Two side members, inner faces 160 mm apart, guide a 150 mm wide ring-shaped arm; design one for both sides, 300 a year, with x from the ring's centre and z from mid-height. A flange takes M10 screws at x 1,145, z ±76 and ±108, with 8 mm dowels at ±50; ties take M10 at x 940 and 966, z ±119; each roller block, at ±7.5° round the ring, takes M10 at radius 866 and at 891, ±24 across, with dowels at 866, ±30. Also needed: belt motor, M6 at x 913 and 965, z ±32, adjustable 3 mm; its tension lug, M6 at x 998, z 22 and 39; belt studs, 17 mm, at 901, ±64; cable roller, M8, 900, ±112; brake, M8, 858, ±34; reel, M5, 1,024, ±26; cover, M6, 850, 0; tape reader, M4, radius 908, ±15 at −7.1°. In front of the plate, the roller blocks, 96 mm wide, reach out to radius 846, and the brake, 100 mm wide, to x 832. Rollers push up to 7 kN, 45° outward.

The rollers try to wedge the plates apart: 7 kN at 45° puts 7 × 0.71 = 5 kN across the plate. Any spreading loosens the ring, so stiffness decides. Steel gives three times aluminium's at equal thickness, and there is little width to spare beside the ring.

It is S355 plate, 20 mm thick, laser-cut, drilled and zinc-plated. I estimate up to 87 MPa in bending, still to be tested.

The outline is 250 mm high at the flange and grows to 316 mm in front, where the roller blocks sit. The front edge stands back, so that the blocks can reach round it into the ring. Triangular windows save weight between the lines of load.

Twenty millimetres also gives M10 screws over one and a half diameters of thread. Slots let the motor move to tension its belt. Each plate carries the holes of either side, so the same part, turned over, serves both.

The model, in FreeCAD:

```python
"""Carriage cheek. Steel plate: the rollers wedge the cheeks apart with up to 87 MPa, a fifth of what breaks them. Both have the holes of either side."""

import math
import FreeCAD as App
import Part
from FreeCAD import Vector

PITCH = {3: 0.5, 4: 0.7, 5: 0.8, 6: 1, 8: 1.25, 10: 1.5, 12: 1.75, 20: 2.5}
CLEARANCE = {3: 3.4, 4: 4.5, 5: 5.5, 6: 6.6, 8: 9, 10: 11}
FAR = Vector(0, 1, 0)
SIDES = (-1, 1)


def seats(points):
    """Places of screws, as x and z."""
    return [Vector(x, 0, z) for x, z in points]


def within(frames, places):
    return [frame.multVec(place) for frame in frames for place in places]


def grid(xs, ys):
    return [(x, y) for x in xs for y in ys]


FLANGE_X = (1130, 1160)
FLIP = App.Rotation(Vector(1, 0, 0), 180)             # the near side, turned over for the far one
CHEEK_Y, CHEEK_END, FLANGE_HALF = (80, 100), FLANGE_X[1] - 3, 125
CHEEK_SCREWS = seats([(sum(FLANGE_X) / 2, z) for z in (-108, -76, 76, 108)])
CHEEK_PINS = seats([(sum(FLANGE_X) / 2, z) for z in (-50, 50)])
TIE_SCREWS = seats([(953 + x, s * 119) for s in SIDES for x in (-13, 13)])
STATION = 7.5
STATIONS = [App.Rotation(Vector(0, 1, 0), a) for a in (-STATION, STATION)]
BLOCK_SEATS = seats([(866, 0), (891, -24), (891, 24)])
BLOCK_PINS = seats([(866, v) for v in (-30, 30)])      # reamed with the cheek once the rollers are set
GROOVE_R = 872
BELT_T = 3
PULLEY_X = 935
IDLER_D = 50
IDLER_Z = 64
IDLER_X = math.sqrt((GROOVE_R + 2 * BELT_T + IDLER_D / 2) ** 2 - IDLER_Z ** 2)
GUIDE_AT = (900, -112)
REEL_X = 1024
IDLER_BEARING = (17, 35, 10)      # 6003-2RS
HYPOID_SCREWS = seats([(PULLEY_X + x, z) for x, z in grid((-22, 30), (-32, 32))])
TENSION_SCREWS = seats([(998, z) for z in (-22, -39)])
ORBIT_BRAKE_SCREWS = seats([(858, z) for z in (-34, 34)])
READER_AT = App.Rotation(Vector(0, 1, 0), -7.1)
READER_SCREWS = seats([(908, v) for v in (-15, 15)])
REEL_SCREWS = seats([(REEL_X, z) for z in (-26, 26)])
CAP_SCREW = seats([(850, 0)])


def filleted(points, r, y):
    """A face across y, its corners rounded by r."""
    corners = [Vector(x, y, z) for x, z in points]
    arcs = []
    for i, corner in enumerate(corners):
        back = (corners[i - 1] - corner).normalize()
        ahead = (corners[(i + 1) % len(corners)] - corner).normalize()
        half = back.getAngle(ahead) / 2
        reach = r / math.tan(half)
        inward = (back + ahead).normalize()
        middle = corner + inward * (r / math.sin(half) - r)
        arcs.append((corner + back * reach, middle, corner + ahead * reach))
    edges = []
    for i, (start, middle, end) in enumerate(arcs):
        edges.append(Part.Arc(start, middle, end).toShape())
        edges.append(Part.LineSegment(end, arcs[(i + 1) % len(arcs)][0]).toShape())
    return Part.Face(Part.Wire(edges))


def bores(places, d, y0=-CHEEK_Y[1] - 1, y1=-CHEEK_Y[0] + 1):
    return [Part.makeCylinder(d / 2, y1 - y0, Vector(p.x, y0, p.z), FAR) for p in places]


def slots(places, m, travel):
    """Clearance for screws that are set by travel each way along the product's x."""
    r = CLEARANCE[m] / 2
    y = -CHEEK_Y[1] - 1
    a, b = Vector(-travel, y, -r), Vector(travel, y, -r)
    c, d = Vector(travel, y, r), Vector(-travel, y, r)
    outline = Part.Wire([
        Part.LineSegment(a, b).toShape(),
        Part.Arc(b, Vector(travel + r, y, 0), c).toShape(),
        Part.LineSegment(c, d).toShape(),
        Part.Arc(d, Vector(-travel - r, y, 0), a).toShape(),
    ])
    slot = Part.Face(outline).extrude(FAR * (CHEEK_Y[1] - CHEEK_Y[0] + 2))
    return [slot.translated(p) for p in places]


def tapped_holes(places, m, depth):
    """Blind threads from the cheek's inner face, drilled three pitches deeper."""
    core = round(m - PITCH[m] + 0.001, 1)
    foot = -CHEEK_Y[0] - depth
    return bores(places, m, foot) + bores(places, core, foot - 3 * PITCH[m])


def cheek():
    y = -CHEEK_Y[1]
    thickness = CHEEK_Y[1] - CHEEK_Y[0]
    upper = [(CHEEK_END, FLANGE_HALF), (1090, FLANGE_HALF), (960, 158), (838, 158), (848, 62), (834, 40)]
    plate = filleted(upper + [(x, -z) for x, z in upper[::-1]], 6, y).extrude(FAR * thickness)
    windows = []
    for s in SIDES:
        for corners in ([(982, 52), (1080, 52), (982, 122)], [(1112, 52), (1112, 104), (1040, 104)]):
            window = filleted([(x, s * z) for x, z in corners], 9, y - 1)
            windows.append(window.extrude(FAR * (thickness + 2)))
    return plate.cut(windows)


def motor_slots():
    """The orbit motor slides in them to tension its belt."""
    return slots(within([FLIP], HYPOID_SCREWS), 6, 3)


axles, studs = (seats([(x, s * z) for s in SIDES]) for x, z in ((IDLER_X, IDLER_Z), GUIDE_AT))

part = cheek()
part = part.cut(bores(CHEEK_SCREWS + TIE_SCREWS, CLEARANCE[10]) + bores(CHEEK_PINS, 8) + motor_slots() + bores(REEL_SCREWS, CLEARANCE[5]))
part = part.cut(bores(within(STATIONS, BLOCK_SEATS), 10) + bores(studs, 8) + bores(CAP_SCREW, 6))
part = part.cut(bores(axles, IDLER_BEARING[0]) + bores(within(STATIONS, BLOCK_PINS), 8))
part = part.cut(bores(ORBIT_BRAKE_SCREWS, 8) + bores(within([FLIP], TENSION_SCREWS), CLEARANCE[6]))
part = part.cut(tapped_holes(within([FLIP * READER_AT], READER_SCREWS), 4, 10))

result = part
Part.show(result)
```
